The last gear in the drive that tumbles a drone's light ring also joins the two halves of the ring's shaft. It's driven by a PA6 pinion with 10 teeth, module 0.4, 20° pressure angle and +0.3 profile shift, 10 mm from the shaft's axis, at a ratio of 4:1. Each half shaft ends in a D, 3.9 mm round with its flat 1.45 mm from the centre, and reaches to 0.4 mm from the gear's middle plane. Running takes 5 mN·m, with 10 peak. To park the ring in two positions 90° apart, a pawl 1.8 to 4.2 mm to one side of the middle plane must find something to stop against, 6 mm from the axis, and it holds up to 20 mN·m. The two positions are level and upright; with the ring level, both flats face up. The pawl's pivot is 13 mm behind the axis, at its height. Its stopping face starts 2.9 mm behind the axis and 5.1 mm below it, and runs 1.7 mm down, leaning 10° forward. The floor is 8.65 mm below the axis, and a sensor starts 4.9 mm to the other side. The sensor's 6 mm rotor turns with the shaft, which has 0.2 mm of end float each way. No grease; 100,000 a year.

A 4:1 ratio means 40 teeth. I shift them by −0.3 to balance the pinion, which keeps the 10 mm centre distance, and the tips then reach 8.26 mm, 0.39 mm above the floor. Acetal runs dry against PA6. The teeth are 2.5 mm wide; at the drive's peak of 10 mN·m they carry 10 / 8 = 1.25 N.

The hub is 9.4 mm long, so each D end gets a deep seat, and it ends 0.2 mm short of the sensor. The end float can close that gap, but the 5.7 mm hub then meets only the sensor's rotor, which turns with it. The D bores are 0.04 mm tight with flared mouths, and a 0.8 mm wall between them keeps the two shaft ends apart.

Two 2.4 mm pins, 90° apart at 6 mm radius, stand up to 4 mm from the middle plane for the pawl. At 20 mN·m a pin takes under 5 N, which bends its root with about 10 MPa at most, when the pawl bears on the pin's very tip, 2.75 mm from the web. The web is thinned to 1.25 mm between hub and rim. Everything pulls along the axis, so the mould is a plain one that parts through the web.

The part in CadQuery (millimetres):

```python
"""Output gear. Z is the shaft's axis, with the middle plane at z = 0 and the pawl at +Z. With the ring level, Y is up and X points back to the pawl's pivot."""

import math
import cadquery as cq

PRESS = 0.04
CORE_D = 4
CORE_FLAT = 1.5
CORE_FROM = 0.4
CORE_PLAY = 0.1
MODULE, SHIFT, BACKLASH = 0.4, 0.3, 0.08
PINION_TEETH = 10
OUTPUT_TEETH = 40
PAWL_Y = 13
OUTPUT_W, OUTPUT_HUB_D, OUTPUT_HUB_L, OUTPUT_RIM_R, STOP_R, STOP_D, STOP_TO = 2.5, 5.7, 9.4, 6.2, 6, 2.4, 4
PAWL_TIP = (-10.1, -5.1)
PAWL_FACE_LEAN = 10


def d_shape(z, by=0):
    """The section of a core's D end, with the flat toward Y."""
    r, flat = CORE_D / 2 + by, CORE_FLAT + by
    x = math.sqrt(r**2 - flat**2)
    return cq.Workplane("XY", origin=(0, 0, z)).moveTo(x, flat).threePointArc((0, -r), (-x, flat)).close().val()


def teeth(count, z):
    """An involute wheel with a tooth on +X. Pinions are shifted out, wheels in."""
    shift, pressure = SHIFT if count == PINION_TEETH else -SHIFT, math.radians(20)
    pitch = MODULE * count / 2
    base, root, tip = pitch * math.cos(pressure), pitch + MODULE * (shift - 1.25), pitch + MODULE * (shift + (1 if shift > 0 else 0.95))
    involute = lambda angle: math.tan(angle) - angle
    half = lambda r: (MODULE * (math.pi / 2 + 2 * shift * math.tan(pressure)) - BACKLASH / 2) / (2 * pitch) + involute(pressure) - involute(math.acos(min(base / r, 1)))
    at = lambda r, tooth, side: (r * math.cos(turn := 2 * math.pi * tooth / count + side * half(r)), r * math.sin(turn))
    middle = (base + tip) / 2
    sketch = cq.Workplane("XY", origin=(0, 0, z)).moveTo(*at(root, 0, -1))
    for k in range(count):
        if k:
            sketch = sketch.lineTo(*at(root, k, -1))
        sketch = (
            sketch.lineTo(*at(base, k, -1))
            .threePointArc(at(middle, k, -1), at(tip, k, -1))
            .lineTo(*at(tip, k, 1))
            .threePointArc(at(middle, k, 1), at(base, k, 1))
            .lineTo(*at(root, k, 1))
        )
    return sketch.close()


face = math.radians(PAWL_FACE_LEAN)
reach = (PAWL_Y + PAWL_TIP[0]) * math.cos(face) - PAWL_TIP[1] * math.sin(face) - STOP_D / 2
level = -PAWL_FACE_LEAN - math.degrees(math.acos(reach / STOP_R))  # this pin lies against the pawl's face when the ring is level

recess = (
    cq.Workplane("XY", origin=(0, 0, -OUTPUT_W / 2))
    .circle(OUTPUT_RIM_R)
    .circle(OUTPUT_HUB_D / 2)
    .extrude(OUTPUT_W / 2)
)
hub = cq.Workplane("XY").cylinder(OUTPUT_HUB_L, OUTPUT_HUB_D / 2)
stops = cq.Workplane("XY").polarArray(STOP_R, level - 90, 90, 2).circle(STOP_D / 2).extrude(STOP_TO)
gear = teeth(OUTPUT_TEETH, -OUTPUT_W / 2).extrude(OUTPUT_W).cut(recess).union(hub).union(stops)

tight, end = -(CORE_PLAY + PRESS) / 2, OUTPUT_HUB_L / 2
for way in (1, -1):
    sections = [d_shape(way * z, by) for z, by in ((CORE_FROM, tight), (end - 1.4, tight), (end, 0.2))]
    gear = gear.cut(cq.Workplane(obj=cq.Solid.makeLoft(sections, True)))

result = gear
```
